Two of a small indoor quadcopter's four propellers turn anticlockwise, seen from above, and this is that hand. It must lift 16 g at about 24,000 rpm and 25 g at full throttle, with up to 1.4 N·mm from the motor, and survive knocks against furniture. It is pushed by hand on a plain 1 mm shaft that stands 5 mm out of the motor's face; the motor's holder rises 1.1 mm above that face. When the craft is folded, neighbouring propellers cross beyond 27.5 mm from the shaft's axis, and the body leaves 7.3 mm above the motor's face. Assemblers must be able to tell it from its clockwise twin; the two arms that take it carry a pip underneath. The moulder cannot fill long thin sections. Volume: 200,000 a year.

Knocks decide the material: polypropylene bends and recovers. The blades reach 26.9 mm, just short of where the neighbours cross.

They are 5.4 mm wide in plan at their broadest, and their pitch falls from 27° near the hub to 10° at the tip, because the tip moves faster through the air. The edges are 0.2 mm thick, but the middle keeps 0.8 to 1.0 mm along most of the blade, so that the melt reaches the end. The mould parts along the edges. The thickness costs some lift, so thrust has to be tested.

The hub starts 1.6 mm above the motor's face, clear of the holder, and is 4.4 mm high, which stays under the body's limit. Its bore is 3.4 mm deep, as far as the shaft reaches. Three flats, set on a 0.92 mm circle, crush on the 1 mm shaft and grip it without a screw.

A pip on each blade, about 1 mm across and 0.3 mm high, marks the hand.

The model, in CadQuery:

```python
"""Anticlockwise propeller. z = 0 is the hub's underside, 1.6 mm above the motor's face; +z points away from the motor."""

import math
import cadquery as cq

HUB_D, HUB_H, HUB_BORE, HUB_BORE_DEEP = 4.6, 4.4, 1.04, 3.4
HUB_GRIP_D = 0.92  # between three flats in the bore, which crush on the 1 mm motor shaft
BLADE_Z, BLADE_EDGE = 1.05, 0.2
BLADE = [(1.2, 3.0, 24, 1.3, 0), (5, 4.2, 27, 1.0, 0.15), (9.5, 5.2, 27, 0.95, 0.35), (14, 5.4, 22, 0.9, 0.45),
         (19, 5.3, 16, 0.9, 0.4), (23, 4.8, 14, 0.85, 0.3), (25.7, 3.3, 12, 0.8, 0.15), (26.9, 1.2, 10, 0.6, 0)]
PIP_D = 1.2
PIP_H = 0.3


def pip(root, tip):
    """The dot that pairs the anticlockwise propellers with their arms."""
    return cq.Solid.makeCone(PIP_D / 2, PIP_D / 2 - 0.2, tip.z - root.z, pnt=root)


def blade_line(row, hand, lift):
    """Trailing edge, middle and leading edge of a blade section, lift (0 to 1) through its thickness."""
    radius, wide, pitch, thick, camber = row
    rise, edge = wide / 2 * math.tan(math.radians(pitch)), BLADE_Z + (lift - 0.5) * BLADE_EDGE
    return [
        cq.Vector(-hand * wide / 2, radius, edge - rise),
        cq.Vector(0, radius, BLADE_Z + camber + (lift - 0.5) * thick),
        cq.Vector(hand * wide / 2, radius, edge + rise),
    ]


hand = -1

sections = []
for row in BLADE:
    under, over = blade_line(row, hand, 0), blade_line(row, hand, 1)
    sections.append(cq.Wire.assembleEdges([
        cq.Edge.makeSpline(under),
        cq.Edge.makeLine(under[2], over[2]),
        cq.Edge.makeSpline(over[::-1]),
        cq.Edge.makeLine(over[0], under[0]),
    ]))

hub = (
    cq.Workplane("XZ")
    .lineTo(HUB_D / 2, 0)
    .lineTo(HUB_D / 2, HUB_H - HUB_D / 2)
    .tangentArcPoint((0, HUB_H), relative=False)
    .close()
    .revolve(360, (0, 0), (0, 1))
)

root, top = (blade_line(BLADE[1], hand, lift)[1] for lift in (0.5, 1))
blade = cq.Workplane(obj=cq.Solid.makeLoft(sections)).union(
    cq.Workplane(obj=pip(root, top + cq.Vector(0, 0, PIP_H)))
)

bore = (
    cq.Workplane("XY")
    .circle(HUB_BORE / 2)
    .extrude(HUB_BORE_DEEP)
    .intersect(cq.Workplane("XY").polygon(3, HUB_GRIP_D / math.cos(math.pi / 3)).extrude(HUB_BORE_DEEP))
)
mouth = cq.Workplane(obj=cq.Solid.makeCone(HUB_GRIP_D / 2 + 0.4, HUB_GRIP_D / 2, 0.4))

result = (
    hub.union(blade)
    .union(blade.rotate((0, 0, 0), (0, 0, 1), 180))
    .cut(bore)
    .cut(mouth)
)
```
